Design the emitter holder of an ionizing bar, sixteen a bar and 48,000 a year: it blows air past a live needle, guards the point, meets V-0, bears alcohol, and is changed by hand without dropping. With z up from the bar's lowest plane, the 1.5 mm needle, coned to 1 mm between z 8.5 and 7.8, runs from its tip at z 3.5 to z 27, where a spring presses with 1.6 N; the socket has a 12 mm bore from z 15 for a 9.5 × 1.5 mm O-ring, ledges from z 19.3 to 20.8 round an 8.9 mm throat with two 4.8 mm entry slots, then two pillars 8.9 mm apart that stop a 90° turn, and a roof at z 27.5. Air at 0.5 MPa pushes it down with 57 N, and the housing's underside, with an earthed strip, lies at z 11.

Changing by hand, with nothing falling, calls for a quarter-turn bayonet with a second catch. The nozzle is injection moulded in an unfilled PC V0 blend, tough enough for sprung leaves; two slides form lugs, leaves and seal groove.

Two lugs 4.2 mm wide overlap the ledges by 1.3 mm and bear 57 / (2 × 4.2 × 1.3) = 5.2 MPa. Pads on the two leaves measure 9.4 mm across, so each bends 0.25 mm to pass a pillar and then holds the locked position. Unlocked with the air off, the nozzle drops about 5 mm until the pads catch on the ledges. Under pressure they do not hold it: a leaf, about 4.4 × 1 mm and 7.6 mm long, bends 0.25 mm under 3 × 2300 × 0.37 × 0.25 / 7.6³ = 1.5 N, so on their ramps the pair holds back some 3 N, not 57 N, and the nozzle shoots out, needle first. A nozzle is therefore changed only with the high voltage off and the air shut off and vented. The designer of the bar's front label is asked to print on it, in capitals 3 mm high, "SWITCH OFF HIGH VOLTAGE, SHUT OFF AND VENT AIR BEFORE TURNING A NOZZLE", and the manual's writer to open the steps for changing a nozzle with the same words. The warning holds nothing back: whoever ignores it still meets the 57 N. The 9.6 mm groove leaves the O-ring 1.2 mm, a 20% squeeze.

An oval bore, 1.42 × 1.6 mm, grips the needle and lets air by; a step at z 8 sets its depth. Two 0.3 mm jets blow beside it. The bowl's rim stands 3.5 mm beyond the tip, and its six slots admit room air and give grip. A 6.1 mm deep moat adds 12 mm to the surface path to earth.

The model, in build123d:

```python
"""Nozzle."""

from math import radians, tan
from build123d import *

DRAFT, BORE_DRAFT, PLAY, BOND = 1, 0.6, 0.3, 0.05
UP = (Align.CENTER, Align.CENTER, Align.MIN)
BOWL_D, BOWL_RIM_D, BOWL_BORE, BOWL_ARC_R, BOWL_FLOOR, BOWL_TOP = 24, 15.5, 13.5, 20, 7.9, 9.9
SLOTS, SLOT_WIDTH, SLOT_DEPTH, SLOT_R = 6, 4, 7, 1
NOSE_D, NOSE_Z = 6.8, 6
MOAT_D, MOAT_Z = 9.2, 14  # it brings the creepage from needle to ground strip to 30 mm
NEEDLE_D = 1.5
POINT_D = 1
OVAL_LONG, OVAL_GRIP, OVAL_MOUTH, OVAL_Z = 1.6, 1.42, 1.15, 8  # an oval bore grips the needle and lets cleaning air by
SHANK_TOP, STEM_D, STEM_TOP, STEM_BORE, STEM_FLOOR = 19, 8.6, 27, (5.6, 2.2), 14
SEAL_Z = 17
GLAND_D = 9.6
GLAND_WIDTH = 2.1
LUG_Z = 20.8
LUG_WIDTH = 4.2
LUG_HEIGHT = 5.4
LEAD_IN = 0.8
LEAF_Y, LEAF_WIDTH = 3.1, 4.4  # two spring leaves beside the stem; they catch an unlocked nozzle only with the air off
CATCH_D, CATCH_HEIGHT, CATCH_FLANK, CATCH_ANGLE = 9.4, 1.2, 0.7, 65
JET_R, JET_D, JET_LENGTH, JET_FEED_D = 2, 0.3, 1, 1
SOCKET_BORE = 12
SHANK_D = SOCKET_BORE - PLAY


def lean(height, angle=DRAFT):
    return height * tan(radians(angle))


def bayonet_lugs():
    with BuildPart() as lugs:
        Cylinder(SHANK_D / 2 - 0.1, LUG_HEIGHT, align=UP)
        Box(SHANK_D, LUG_WIDTH, LUG_HEIGHT, align=UP, mode=Mode.INTERSECT)
        chamfer(lugs.edges().group_by(Axis.Z)[-1], LEAD_IN)
    return lugs.part


def leaf_catches():
    """A pad on each leaf, ramped on all sides: it clicks past the socket's pillars, and through its throat."""
    stem, crest, leaf, foot = STEM_D / 2, CATCH_D / 2, LEAF_WIDTH / 2, STEM_TOP - CATCH_HEIGHT
    with BuildPart() as catches:
        with BuildSketch(Plane.XZ):
            Polygon((LEAF_Y, foot), (stem - BOND, foot), (crest, foot + LEAD_IN), (stem, STEM_TOP), (LEAF_Y, STEM_TOP), align=None)
        revolve(axis=Axis.Z)
        with BuildSketch(), PolarLocations(0, 2), Locations((0, stem - CATCH_FLANK)):
            Trapezoid(2 * leaf, 2 * CATCH_FLANK, CATCH_ANGLE, align=(Align.CENTER, Align.MIN))
        extrude(amount=STEM_TOP, mode=Mode.INTERSECT)
    return catches.part


def bowl_slot():
    """The jets draw room air in through the slots, and the fingers grip them."""
    with BuildPart() as slot:
        with BuildSketch(Plane.YZ) as outline:
            Trapezoid(SLOT_WIDTH, SLOT_DEPTH, 90 - DRAFT, align=(Align.CENTER, Align.MIN))
            fillet(outline.vertices().group_by(Axis.Y)[-1], SLOT_R)
        extrude(amount=BOWL_D / 2)
    return slot.part


shank, stem, gland, nose, moat = SHANK_D / 2, STEM_D / 2, GLAND_D / 2, NOSE_D / 2, MOAT_D / 2
low, high, leaf = SEAL_Z - GLAND_WIDTH / 2, SEAL_Z + GLAND_WIDTH / 2, LEAF_WIDTH / 2
lugs, catches, slot = bayonet_lugs(), leaf_catches(), bowl_slot()
with BuildPart() as nozzle:
    with BuildSketch(Plane.XZ):  # guard bowl
        with BuildLine():
            Polyline((BOWL_D / 2, BOWL_TOP), (nose, BOWL_TOP + PLAY), (nose, BOWL_FLOOR),
                     (BOWL_BORE / 2 - lean(BOWL_FLOOR), BOWL_FLOOR), (BOWL_BORE / 2, 0), (BOWL_RIM_D / 2, 0))
            RadiusArc((BOWL_RIM_D / 2, 0), (BOWL_D / 2, BOWL_TOP), -BOWL_ARC_R)
        make_face()
    revolve(axis=Axis.Z)
    with PolarLocations(0, SLOTS):
        add(slot, mode=Mode.SUBTRACT)
    with BuildSketch(Plane.XZ):
        Polygon((0, NOSE_Z), (nose - 0.3, NOSE_Z), (nose, BOWL_FLOOR), (shank, BOWL_FLOOR), (shank, low), (gland, low), (gland, high),
                (shank, high), (shank, SHANK_TOP - 0.4), (shank - 0.4, SHANK_TOP), (stem, SHANK_TOP), (stem, STEM_TOP - 0.4),
                (stem - 0.3, STEM_TOP), (0, STEM_TOP), align=None)
    revolve(axis=Axis.Z)
    with BuildSketch(Plane.XZ):  # moat
        Polygon((nose, BOWL_FLOOR), (moat, BOWL_FLOOR), (moat - 0.06, MOAT_Z), (nose + 0.06, MOAT_Z), align=None)
    revolve(axis=Axis.Z, mode=Mode.SUBTRACT)
    with BuildSketch(Plane.XY.offset(SHANK_TOP)):  # slits part the leaves from the stem
        Circle(shank)
        Rectangle(SHANK_D, LUG_WIDTH, mode=Mode.SUBTRACT)
        with PolarLocations(LEAF_Y, 2, start_angle=90):
            Rectangle(stem, LEAF_WIDTH, align=(Align.MIN, Align.CENTER), mode=Mode.SUBTRACT)
    extrude(amount=STEM_TOP - SHANK_TOP, mode=Mode.SUBTRACT)
    add(catches)
    with Locations((0, 0, LUG_Z)):
        add(lugs)
    with BuildSketch(Plane.XY.offset(STEM_TOP)):
        SlotOverall(*STEM_BORE)
    extrude(amount=STEM_FLOOR - STEM_TOP, taper=BORE_DRAFT, mode=Mode.SUBTRACT)
    with Locations((0, 0, STEM_FLOOR)):
        CounterSinkHole(POINT_D / 2, NEEDLE_D / 2 + 0.15, 1, counter_sink_angle=50)
        with PolarLocations(JET_R, 2):
            CounterBoreHole(JET_D / 2, JET_FEED_D / 2, STEM_FLOOR - NOSE_Z - JET_LENGTH, STEM_FLOOR)
    with BuildSketch(Plane.XY.offset(OVAL_Z)):  # it grips across the jets; its step takes the push of spring and air
        SlotOverall(OVAL_LONG, OVAL_GRIP)
    extrude(amount=STEM_FLOOR, mode=Mode.SUBTRACT)
    with BuildSketch(Plane.XY.offset(OVAL_Z)):
        SlotOverall(OVAL_LONG - BOND, OVAL_MOUTH)
    extrude(amount=NOSE_Z - OVAL_Z, mode=Mode.SUBTRACT)

result = nozzle.part
```
